Twelve of these sheets, bonded together, make the core, at most 5 mm high, of a three-phase outer-rotor motor, so 60,000 are needed a year. The core is glued on a 14.96 mm tube, which has a round-bottomed keyway of 2 mm diameter centred 8.1 mm from the axis. Fourteen magnets, each 5.6 mm wide, turn round it on a 28.7 mm inside diameter at up to 2,600 rpm. It carries twelve coils that lie between 9 and 12.8 mm radius and build up 1 mm on each side of their tooth, over 0.15 mm of insulation. Peak torque is 0.075 N m.

At 2,600 rpm seven pole pairs take the flux through 303 cycles a second, so I use thin electrical steel, 0.35 mm, stamped in a progressive die. The volume pays for the die.

A 28 mm outside diameter leaves a 0.35 mm air gap. The teeth are 2.4 mm wide: with insulation and winding each takes 4.7 mm, and at 9 mm radius neighbouring coils just clear each other. The back iron is 1.3 mm wide, a little over half a tooth, because each tooth's flux splits two ways there. Shoes 5.6 mm wide match the magnets and stop the coils from moving outward, while the slots between them stay wide enough for the wire.

The bore is 15 mm. A round key of 1.9 mm stands 0.35 mm into it, which clocks every sheet and backs up the glue against torque. Outline corners have a 0.2 mm radius.

CAD program (CadQuery, mm):

```python
"""Stator sheet."""

import cadquery as cq

KEYWAY_D, KEY_R, KEY_PLAY = 2, 8.1, 0.1  # round-bottomed keyway and its axis
STATOR_D = 28
STATOR_BORE = 15
BACK_IRON_D = 17.6
SHEET_T = 0.35
SHEET_CORNER = 0.2
TOOTH_COUNT, TOOTH_W, SHOE_X, SHOE_W = 12, 2.4, 13, 5.6
OUTWARD = (False, True, False)


def stator_outline():
    """Back iron, teeth and shoes."""
    tooth = (
        cq.Workplane("XY")
        .box(STATOR_D / 2, TOOTH_W, SHEET_T, centered=OUTWARD)
        .union(
            cq.Workplane("XY", origin=(SHOE_X, 0, 0))
            .box(STATOR_D / 2, SHOE_W, SHEET_T, centered=OUTWARD)
        )
    )
    outline = cq.Workplane("XY").circle(BACK_IRON_D / 2).extrude(SHEET_T)
    for i in range(TOOTH_COUNT):
        outline = outline.union(
            tooth.rotate((0, 0, 0), (0, 0, 1), i * 360 / TOOTH_COUNT)
        )
    return (
        outline.intersect(cq.Workplane("XY").circle(STATOR_D / 2).extrude(SHEET_T))
        .edges("|Z")
        .filter(lambda e: abs(e.Center().y) > 1e-6)
        .fillet(SHEET_CORNER)
    )


bore = cq.Workplane("XY").circle(STATOR_BORE / 2).extrude(SHEET_T)
key = (
    cq.Workplane("XY")
    .center(KEY_R, 0)
    .circle((KEYWAY_D - KEY_PLAY) / 2)
    .extrude(SHEET_T)
)

result = stator_outline().cut(bore).union(key)
```
